Between a robot joint's reducer and the next link sits a part that passes on the torque and closes the joint against dust. Datum: the face against the reducer, z into the joint.

- Reducer output: 110 mm across, sixteen M5×16 screws on a 100 mm circle.
- Reducer case: stands still round the output, 115 mm across from z = 3. The heads of its own screws, on a 132 mm circle, come down to z = 9. The part turns clear of both.
- Link: collar on the −z side, bore 136 mm, mouth at z = 0. Sixteen radial M4×16 countersunk screws sit 6.4 mm from the mouth and must pull the seam shut. A 4×10 mm dowel, 3 mm from the mouth and midway between two of these screws, stands 4 mm out of the part and sets the angle.
- Housing: 143 mm bore round the part. A sealing ring of 2.62 mm cord stands in its groove, floor 145.4 mm, centred on z = 4.5, and wants 8 % squeeze.
- A bonded cable tube, 30 mm, passes the middle.
- Torque 433 N m at peak, 500 N m from the brake; 120°/s.
- Quantity: 2,000 a year.

Every working surface here is round and shares one axis, so the part is turned from 6061-T6 bar and then drilled. Hard anodising gives the aluminium a surface that the sealing ring can run on.

The track is 140.6 mm. That leaves 2.4 mm for the 2.62 mm cord, the 8 % asked for, and the track is polished to Ra 0.4. In front of it a 142.5 mm land leaves a gap of 0.25 mm to the housing, which is packed with grease.

A 2 mm deep recess centres the part on the reducer. The web is 7 mm, so M5×16 screws have 9 mm of thread beyond it. At 500 N m each of the sixteen carries 625 N, by friction.

The spigot is 13 mm long. Its M4 threads lie 6.25 mm from the shoulder, 0.15 mm nearer than the collar's countersinks, so each head wedges the seam shut. The well inside gives the M5 heads room.

The part in build123d (millimetres):

```python
"""Large output flange."""

import math
from collections import namedtuple
from types import SimpleNamespace as Sizes
from build123d import *

LARGE = Sizes(
    name="Large", d=152, belly=159, crown=140, axis=85, top=186, reach=103, seam=142, blend=(8, 13), wall=5, cap_wall=2.6,
    band=12, band_grip=1.2, spigot=136, seam_m=4, seam_screw=16, seam_n=16, seam_in=6.4, web=7, seal=162,
    gear=32, gear_d=142, gear_flange=11, gear_pcd=132, gear_m=5, gear_screw=20, gear_body=115, seat=25, gear_end=55,
    out_d=110, out_pcd=100, out_screw=16, out_turn=0, stub=45, gear_bore=36, rated=178, peak=433, speed=120,
    stator=115, stack=25, overhang=6.5, gap_d=87, rotor_bore=72, slots=24, poles=28, motor_nm=4.3, window_r=50, lead_r=50, lead_d=3,
    hub=53, journal=45, shaft_bore=35, bearing=58, wave_t=0.65, ledge=42, sleeve=103, sleeve_d=131, plate_pcd=123, plate_m=4,
    brake=80, brake_h=22, brake_pcd=70, brake_m=3, brake_nm=5, encoder=66, pillar=40, top_pillar=10,
    tube=32, tube_wall=2, tube_seat=30, tube_bearing=37, tube_bearing_no=6706, bridge=Sizes(wall=46, foot=56, screw=51),
    grams=dict(case=2170, output=1200, input=790, stator=549, windings=370, rotor=367, brake=480, disc=45, encoder=45, bearing=40, tube_bearing=8))
MEDIUM = Sizes(
    name="Medium", d=118, belly=124, crown=110, axis=66, top=158, reach=78, seam=118, blend=(6, 14), wall=4.5, cap_wall=2.4,
    band=9, band_grip=1, spigot=104, seam_m=3, seam_screw=12, seam_n=12, seam_in=4.5, web=5.5, seal=157,
    gear=25, gear_d=110, gear_flange=9, gear_pcd=102, gear_m=4, gear_screw=16, gear_body=90, seat=21, gear_end=45,
    out_d=85, out_pcd=77, out_screw=12, out_turn=0, stub=38, gear_bore=29, rated=87, peak=204, speed=180,
    stator=85, stack=23, overhang=5.5, gap_d=63, rotor_bore=51, slots=18, poles=20, motor_nm=2.4, window_r=35.5, lead_r=36, lead_d=2.4,
    hub=46, journal=35, shaft_bore=27, bearing=47, wave_t=0.5, ledge=36, sleeve=90, sleeve_d=100, plate_pcd=92, plate_m=3,
    brake=64, brake_h=16, brake_pcd=56, brake_m=3, brake_nm=2.5, encoder=56, pillar=30, top_pillar=10,
    tube=22, tube_wall=2, tube_seat=20, tube_bearing=27, tube_bearing_no=6704, bridge=Sizes(wall=42.5, foot=49.5, screw=46),
    grams=dict(case=1060, output=560, input=380, stator=300, windings=185, rotor=180, brake=230, disc=25, encoder=35, bearing=30, tube_bearing=5.5))
SMALL = Sizes(
    name="Small", d=86, belly=89, crown=82, axis=60, top=140, reach=65, seam=94, blend=(11, 9), wall=None, cap_wall=2.2,
    band=9, band_grip=0.75, spigot=74, seam_m=3, seam_screw=10, seam_n=8, seam_in=4.5, web=6.5, seal=152,
    gear=17, gear_d=80, gear_flange=7, gear_pcd=74, gear_m=3, gear_screw=12, gear_body=64, seat=20, gear_end=41,
    out_d=60, out_pcd=54, out_screw=12, out_turn=11.25, stub=25, gear_bore=19, rated=31, peak=70, speed=180,
    stator=60, stack=10, overhang=4.5, gap_d=44, rotor_bore=33, slots=18, poles=16, motor_nm=0.5, window_r=23.8, lead_r=25.4, lead_d=1.6,
    hub=35, journal=25, shaft_bore=18, bearing=37, wave_t=0.4, ledge=32, sleeve=72, sleeve_d=74, plate_pcd=67, plate_m=3,
    brake=48, brake_h=15, brake_pcd=42, brake_m=2.5, brake_nm=0.8, encoder=48, pillar=32, top_pillar=8,
    tube=16, tube_wall=1.5, tube_seat=15, tube_bearing=21, tube_bearing_no=6702, bridge=None,
    grams=dict(case=490, output=270, input=160, stator=70, windings=55, rotor=60, brake=120, disc=12, encoder=28, bearing=22, tube_bearing=3.5))
KEYPAD_ROOM = 20  # the last wrist is this much longer
LONG = Sizes(**{**vars(SMALL), "top": SMALL.top + KEYPAD_ROOM, "seam": SMALL.seam + KEYPAD_ROOM, "top_pillar": SMALL.top_pillar + KEYPAD_ROOM})
BAND_T = 1.5
SPIGOT_PLAY = 0.04
GLUE_PLAY = 0.05
LIP = 2
LEAD_IN = 0.5
PIN = 4
PIN_L = 10
PIN_PROUD = 4
PIN_IN = 3
PIN_AT = 180
SCREW_DRAW = 0.15
SEAL_GLAND = 2.4
SEAL_GAP = 0.25
TRACK = (2.5, 7)
TRACK_LEAD = (0.4, 1)
OUTPUT_SCREWS = 16
STUB = 10
PLATE_T = 9
ENCODER_H = 13
BOARD_T = 1.6
BIG_BOARD = Sizes(name="Large drive board", d=104, hole=24, pillar_r=46, link=28, tube=28, outlet=37, motor=45, lead=37, power_y=-3, bus_y=8.5, wire=3.4,
                  link_notch=17, motor_notch=12, crest=20, ribs=(30, 90, 150, 210, 285, 330))
WRIST_BOARD = Sizes(name="Wrist drive board", d=74, hole=15, pillar_r=31, link=20, tube=23, outlet=None, motor=29.5, lead=23, power_y=-3, bus_y=8.5, wire=2,
                    link_notch=14, motor_notch=7, crest=19, ribs=(30, 85, 114, 252, 285, 330))
LARGE.board = MEDIUM.board = BIG_BOARD
SMALL.board = LONG.board = WRIST_BOARD
for j in (LARGE, MEDIUM, SMALL, LONG):
    j.flange = j.band + 1
    j.stack_start = j.gear_end + STUB + 3
    j.stack_end = j.stack_start + j.stack
    j.pilot_d = j.stator - 3
    j.mouth = j.gear_d + 1
    j.track = j.mouth - SEAL_GLAND
    j.disc_d, j.ring_d = j.encoder - 16, j.encoder - 23.6
    j.brake_pilot, j.encoder_pilot = j.bearing - 7, j.disc_d + 4
    j.plate_top = j.sleeve + PLATE_T
    j.brake_top = j.plate_top + j.brake_h
    j.encoder_top = j.brake_top + ENCODER_H
    j.disc_seat, j.shaft_end, j.ring_seat = j.brake_top - 2, j.brake_top + 3, j.brake_top + 2.5
    j.board_z = j.plate_top + j.pillar
    j.boss_z = j.board_z + BOARD_T + j.top_pillar
    j.tube_length = j.encoder_top + j.web
PITCH = {2: 0.4, 2.5: 0.45, 3: 0.5, 4: 0.7, 5: 0.8, 6: 1, 8: 1.25, 10: 1.5, 16: 2}
CLEAR = {2.5: 2.9, 3: 3.4, 4: 4.5, 5: 5.5, 6: 6.6, 8: 9, 10: 11}
HEAD = {2.5: 4.5, 3: 5.5, 4: 7, 5: 8.5, 6: 10, 8: 13, 10: 16}
Drilling = namedtuple("Drilling", "at d depth tap tap_depth sink ream fine", defaults=(0, 0, 0, 0, 0))  # a row of a hole table; it runs down the z of "at"


def tapped(at, m, depth):
    return Drilling(at, round(m - PITCH[m], 2), depth + 2 * PITCH[m], m, depth)


def tapped_through(at, m, thickness, fine=0):
    pitch = fine or PITCH[m]
    return Drilling(at, round(m - pitch, 2), thickness + 4 * pitch, m, thickness + 2 * pitch, fine=fine)


def reamed(at, d, depth):
    return Drilling(at, d - 0.2, depth, ream=d)


def every(count, start=0):
    return [start + k * 360 / count for k in range(count)]


def ring_of(r, z, angles):
    """Places on a circle, looking up."""
    return [Rot(0, 0, a) * Pos(r, 0, z) for a in angles]


def spokes(r, z, angles):
    """Places on a cylinder, looking outward."""
    return [at * Rot(0, 90, 0) for at in ring_of(r, z, angles)]


def drills(table):
    """What the rows of a hole table take away."""
    tools = []
    for h in table:
        r, over = h.d / 2, 0.01 if h.sink else 0.3
        if h.tap:
            side = [(h.tap / 2, over), (h.tap / 2, -h.tap_depth), (r, -h.tap_depth), (r, -h.depth)]
        elif h.sink:
            side = [(h.sink / 2, over), (h.sink / 2, 0), (r, r - h.sink / 2), (r, -h.depth)]
        elif h.ream:
            side = [(h.ream / 2, over), (h.ream / 2, 0.5 - h.depth), (r, 0.5 - h.depth), (r, -h.depth)]
        else:
            side = [(r, over), (r, -h.depth)]
        tools.append(Solid.revolve(section([(0, over), *side, (0, -h.depth - 0.6 * r)]), 360, Axis.Z).moved(h.at))
    return tools


def broken(profile):
    """A profile of (r, z) or (r, z, chamfer), with its chamfers cut."""
    points = []
    for k, p in enumerate(profile):
        if len(p) == 2:
            points.append(p)
            continue
        for q in (profile[k - 1], profile[(k + 1) % len(profile)]):
            share = p[2] / math.dist(p[:2], q[:2])
            points.append((p[0] + (q[0] - p[0]) * share, p[1] + (q[1] - p[1]) * share))
    return points


def section(profile):
    """The half section of a round piece, on the XZ plane."""
    return Face(Wire.make_polygon([(r, 0, z) for r, z in broken(profile)]))


def round_piece(profile, holes=()):
    with BuildPart() as piece:
        revolve(section(profile), Axis.Z)
        if holes:
            add(drills(holes), mode=Mode.SUBTRACT)
    return piece.part


def seam_screw_places(size, sink=0, draw=SCREW_DRAW):
    """Round a collar whose mouth lies on z = 0 and whose body lies below it."""
    return spokes(size.d / 2 - BAND_T - sink, draw - size.seam_in, every(size.seam_n, 180 / size.seam_n))


def seam_pin_place(size):
    """Where the dowel leaves the spigot."""
    return spokes((size.spigot - SPIGOT_PLAY) / 2, -PIN_IN, [PIN_AT])[0]


def spigot_holes(size, at, wall=None):
    places = [at * p for p in seam_screw_places(size, (size.d - size.spigot) / 2 - BAND_T)]
    grip = size.seam_screw - (size.d - size.spigot) / 2 + BAND_T + 1
    threads = [tapped_through(p, size.seam_m, wall) if wall else tapped(p, size.seam_m, grip) for p in places]
    return [*threads, reamed(at * seam_pin_place(size), PIN, wall + 2 if wall else PIN_L - PIN_PROUD + 0.5)]


def output_flange_profile(j):
    land, spigot, well, bore = j.mouth / 2 - SEAL_GAP, (j.spigot - SPIGOT_PLAY) / 2, j.out_pcd / 2 + HEAD[j.gear_m] / 2 + 0.75, (j.tube_seat + GLUE_PLAY) / 2
    track, (low, top), (ease, lead) = j.track / 2, TRACK, TRACK_LEAD
    return [(bore, -j.web, LEAD_IN), (well, -j.web), (well, -j.flange), (spigot, -j.flange, LEAD_IN), (spigot, 0), (land, 0), (land, low, 0.2), (track, low), (track, top - lead), (track - ease, top),
            (j.gear_body / 2 + 1.5, top), (j.gear_body / 2 + 1.5, LIP), (j.out_d / 2, LIP, LEAD_IN), (j.out_d / 2, 0), (bore, 0, 0.3)]


def output_flange_holes(j):
    return [*(Drilling(p, CLEAR[j.gear_m], j.web + 1) for p in ring_of(j.out_pcd / 2, 0, every(OUTPUT_SCREWS, j.out_turn))), *spigot_holes(j, Pos())]


j = LARGE

result = round_piece(output_flange_profile(j), output_flange_holes(j))
```
